- The rocking shut-off of a granulate doser: grain falls from a hopper above to a cup below, or is held.
- Datum: its level axis; angles from the top, positive the way it tips to open, 61 degrees.
- Housing: bore 44. Inlet 32 wide at 0 degrees, outlet 36 wide at 180. From 77 degrees down into the outlet the bore's wall is cut away, 28 wide, so that no metal edge is left there; in its place a rubber lip at 119 degrees ends 21.7 from the axis, and the cover that holds it stays 4 from the rotor.
- Along the axis, from the middle of the inlet: the housing's floor at 21 behind; in front, at 26, a bearing whose inner ring turns with the rotor and whose outer ring stands still.
- Shaft: 10 mm, entering from the front to 13 from the middle, cross-drilled for a 4 mm pin at 19.
- Opens with 1.05 N m; a spring shuts it with 0.28 N m.
- Grains 2 to 3 mm; ducts at least six grains wide. The inlet must never close on a finger. Dry; 20 a year.

The body is a cylinder, so I turn it from acetal rod, which slides dry and is light to rock. At 43.7 across it runs 0.15 from the bore, too little for a grain to enter; where the wall is cut away, grains lie loose in the 4 mm before the cover, and the lip holds them. The front stops at 25, and a collar 12.6 across and 1 high bears on the inner ring only.

The duct is an elbow of three 20 mm holes, each 28 deep. The outlet leg points to 85 degrees at rest; its edge, at 112, lies above the lip. Tipped, it points to 146, with its near edge level with the lip. Two legs side by side, at -45 and -20, make an inlet so wide that about 20 mm stays open at both ends of the swing.

Only the outlet shuts, on rubber, with 0.28 N m / 21.85 mm = 13 N. The shaft sits in a socket 13 mm deep, collar included, and a 4 mm cross pin carries the torque.

The part in build123d (millimetres):

```python
"""Rotor. z points to the front, where the shaft enters, y up; the duct's legs are given by their angle from the top.
The inlet, two legs wide, is always open to the hopper by 20. The outlet leg lies above the rubber lip at rest, and points 56 degrees down when tipped."""

import math
from build123d import *

LEAD = 0.5  # lead-in chamfer
ROTOR_BEARING = (10, 19, 5)
ROTOR_D, ROTOR_FRONT, ROTOR_BACK, ROTOR_LEGS, LEG_D, LEG_DEPTH = 44, 25, 20, (-45, -20, 85), 20, 28  # elbow duct with a flared inlet
ROTOR_SOCKET = 12
ROTOR_PIN = 4
COLLAR_D, COLLAR_T = 12.6, 1  # the collar that bears on the bearing's inner ring
X = Vector(1, 0, 0)
Z = Vector(0, 0, 1)
TOP = (Align.CENTER, Align.CENTER, Align.MAX)


def on(at, way=Z, across=None):
    """A place whose z points along way."""
    return Plane(at, x_dir=across, z_dir=way).location


def polar(r, angle):
    return r * math.cos(math.radians(angle)), r * math.sin(math.radians(angle))


def hole(at, way, d, depth, lead=0.0):
    """A hole into the face that looks along way, with a 45 degree mouth."""
    with Locations(on(at, way)):
        Cylinder(d / 2, depth, align=TOP, mode=Mode.SUBTRACT)
        if lead:
            Cone(d / 2, d / 2 + lead, lead, align=TOP, mode=Mode.SUBTRACT)


def outline(points):
    """A face through points; a third number rounds that corner, a negative one chamfers it."""
    with BuildSketch() as sketch:
        Polygon(*[p[:2] for p in points], align=None)
        for x, y, size in (p for p in points if len(p) > 2):
            corner = sketch.vertices().sort_by_distance((x, y, 0))[0]
            fillet(corner, size) if size > 0 else chamfer(corner, -size)
    face = sketch.face()
    return face if face.normal_at().Z > 0 else -face


def turned(points):
    """Revolves (diameter, z) points about z."""
    revolve(Plane.XZ * outline([(p[0] / 2, *p[1:]) for p in points]), Axis.Z)


d, collar = ROTOR_D - 0.3, ROTOR_FRONT + COLLAR_T
with BuildPart() as part:
    turned([(0, -ROTOR_BACK), (d, -ROTOR_BACK, -LEAD), (d, ROTOR_FRONT, -LEAD), (COLLAR_D, ROTOR_FRONT), (COLLAR_D, collar), (ROTOR_BEARING[0], collar, -LEAD),
            (ROTOR_BEARING[0], ROTOR_FRONT - ROTOR_SOCKET), (0, ROTOR_FRONT - ROTOR_SOCKET)])
    for angle in ROTOR_LEGS:
        way = Vector(polar(1, 90 - angle))
        hole(way * d / 2, way, LEG_D, LEG_DEPTH)
    hole((d / 2, 0, ROTOR_FRONT - ROTOR_SOCKET / 2), X, ROTOR_PIN, d)

result = part.part
```
